- Insulates a 10 kV stem where it passes a transformer's earthed steel cover. Outdoors above, hot oil below.
- Datum: the cover's top face; hole 74 mm.
- Gasket: 72 to 98 mm across, squeezed to 4 mm.
- Three claws press down 22 mm up, from 36.5 mm off the axis outward. Their M10 studs, on a 123 mm circle, end 50 mm up; nuts go on from above.
- The 12 mm stem wears a 24 mm paper sleeve up to 141 mm.
- On top, 178 mm up: a seal 26 mm across and a hard ring from 32 mm, under a 20 mm cap and the live washer.
- At the foot, 75 mm down: a pad and the stem's collar, whose 8 mm wide key rises 6 mm and must not turn. Oil must enter there.
- Tests: 35 kV AC, 75 kV impulse. Air path at least 125 mm, surface path 250 mm.
- 1,500 a year.

Porcelain withstands rain, sun, hot oil and surface discharges. The body is turned from a dried blank, slotted, glazed and fired, and its two sealing faces are ground flat.

Firing varies the size by about 3%, or 2 mm on the 70 mm spigot. The spigot therefore has 2 mm of play all round in the cover.

Three sheds, 114 mm across, lengthen the surface path to about 275 mm from top to claws and keep their undersides drier. The air path round their edges to the studs exceeds 160 mm. The lowest shed starts 68 mm up, leaving 18 mm above the studs for fitting nuts.

The claws press on a 100 mm flange, 18 mm thick. The bore is 26 mm for the sleeve, but narrows to 14 mm at the top; otherwise the 26 mm seal would have nothing to sit on.

A slot across the foot, 9 mm wide and 10 mm deep, holds the key. The 4 mm left above the key lets oil in and air out.

The model, in build123d:

```python
"""HV porcelain. The slot in its tail keys the stem. It is deeper than the key: there the air leaves and the oil comes in when the tank is filled under vacuum."""

from build123d import *

SEAL_GAP = 4
SPIGOT_PLAY = 2  # all round a bushing in its hole: fired porcelain strays 3 %
HV_HOLE = 74
HV_FLANGE_R, HV_FLANGE_Z, HV_BODY_R, HV_NECK_R, HV_TOP = 50, 22, 32, 21, 178
SHEDS, SHED_Z, SHED_PITCH, SHED_R, SHED_EDGE, SHED_H, TOP_SHED_H = 3, 68, 41, 57, 7, 19, 23
HV_STEM_D = 12
HV_TAIL, HV_TAIL_R, SPIGOT_Z, HV_BORE, HV_BORE_TOP, HV_THROAT_Z = -75, 30, -20, 26, 148, 158
SLOT_W = 9
HV_SLOT_H = 10
ON_BASE = (Align.CENTER, Align.CENTER, Align.MIN)


def outline(points, plane=Plane.XY):
    """A closed outline; a third number rounds that corner."""
    with BuildSketch(plane) as sketch:
        Polygon(*[p[:2] for p in points], align=None)
        for u, v, radius in (p for p in points if len(p) == 3):
            fillet(sketch.vertices().sort_by_distance((u, v, 0))[0], radius)
    return sketch.sketch


def turned(points):
    """A body of revolution about z from its half section (r, z)."""
    with BuildPart() as body:
        revolve(outline(points, Plane.XZ), Axis.Z)
    return body.part


def hv_porcelain_blank():
    spigot, bore, throat = HV_HOLE / 2 - SPIGOT_PLAY, HV_BORE / 2, HV_STEM_D / 2 + 1
    section = [(bore, HV_TAIL), (HV_TAIL_R, HV_TAIL, 4), (spigot, SPIGOT_Z), (spigot, SEAL_GAP),
               (HV_FLANGE_R, SEAL_GAP, 2), (HV_FLANGE_R, HV_FLANGE_Z, 6), (HV_BODY_R, HV_FLANGE_Z, 3)]
    for k in range(SHEDS):
        z = SHED_Z + k * SHED_PITCH
        section += [(HV_BODY_R, z, 3), (SHED_R, z, 3), (SHED_R, z + SHED_EDGE, 4)]
        section += [(HV_BODY_R, z + SHED_H, 5)] if k < SHEDS - 1 else [(HV_NECK_R, z + TOP_SHED_H, 4)]
    return turned(section + [(HV_NECK_R, HV_TOP, 1), (throat, HV_TOP), (throat, HV_THROAT_Z), (bore, HV_BORE_TOP)])


with BuildPart() as porcelain:
    add(hv_porcelain_blank())
    with Locations((0, 0, HV_TAIL)):
        Box(HV_HOLE, SLOT_W, HV_SLOT_H, align=ON_BASE, mode=Mode.SUBTRACT)

result = porcelain.part
```
